Lower bearing for the output shaft of a micro servo. All heights in mm from the top of the nylon deck that holds it, z up.

- Deck: hole 3.37 across, 2.0 deep, with a floor
- Shaft: pivot 1.32 across from z = -0.2 to 1.1, where a shoulder 1.65 across begins; 1.2 across below the pivot
- Side load on the pivot: 70 N at stall, 71 rpm
- The shoulder must come to rest on the bush after 0.15 of downward travel
- An idling gear above it, bore 1.67, underside at z = 1.0, needs a seat with 0.05 of end play
- A wheel passes beside it at z = 0.15 to 0.75, its tips 1.05 from the shaft's axis
- Greased; 50,000 a year, and bores this small cannot be honed

One small turned part can serve as bearing, thrust face and gear seat. Free-cutting brass C360 runs well against steel and comes off the bar in one holding.

The body is 3.4 across and 2.0 long, pressed by 0.03 into the deck, with a knurl to hold it. Above the deck only a nose of 1.95 remains, which passes the neighbouring wheel by 0.075. It ends at z = 0.95. That gives the idling gear its 0.05 and the shaft's shoulder its 0.15.

The bore is 1.34, for 0.02 of play, and is sized with a round broach. The pivot bears over about 1.1 mm, so stall gives 70 / (1.32 x 1.1) = 48 MPa, which brass takes at this low speed. A 0.05 countersink at the rim clears the fillet under the shaft's shoulder.

The part in CadQuery (millimetres):

```python
"""Shaft bush. The output shaft's lower bearing and thrust seat: its body is knurled, though drawn plain, and the idling gear stands on the rim of its nose.

The part's z = 0 is its foot, 2.0 below the deck's top. UPPER_SEAM, BOTTOM_Z, CENTRE_Z and BUSH_Z are heights over the servo's base, and UPPER_SEAM is the deck's top.
"""

import cadquery as cq

UPPER_SEAM = 19.4
PIN_BOSS_H = 0.1
BOTTOM_FACE = 0.6
WHEEL_GAP = 0.25
END_PLAY = 0.05
BOTTOM_Z = UPPER_SEAM + PIN_BOSS_H + END_PLAY
CENTRE_Z = BOTTOM_Z + BOTTOM_FACE + WHEEL_GAP
BUSH_D = 3.4
BUSH_BODY_L = 2.0
BUSH_NOSE_D = 1.95
BUSH_BORE = 1.34
BUSH_Z = UPPER_SEAM - BUSH_BODY_L
BUSH_L = CENTRE_Z - END_PLAY - BUSH_Z
PIVOT_FILLET = 0.05

bush = (
    cq.Workplane("XY")
    .circle(BUSH_D / 2)
    .extrude(BUSH_BODY_L)
    .faces("<Z")
    .edges()
    .chamfer(0.2)
    .faces(">Z")
    .workplane()
    .circle(BUSH_NOSE_D / 2)
    .extrude(BUSH_L - BUSH_BODY_L)
    .faces(">Z")
    .workplane()
    .cskHole(BUSH_BORE, BUSH_BORE + 2 * PIVOT_FILLET, 90)
)

result = bush
```
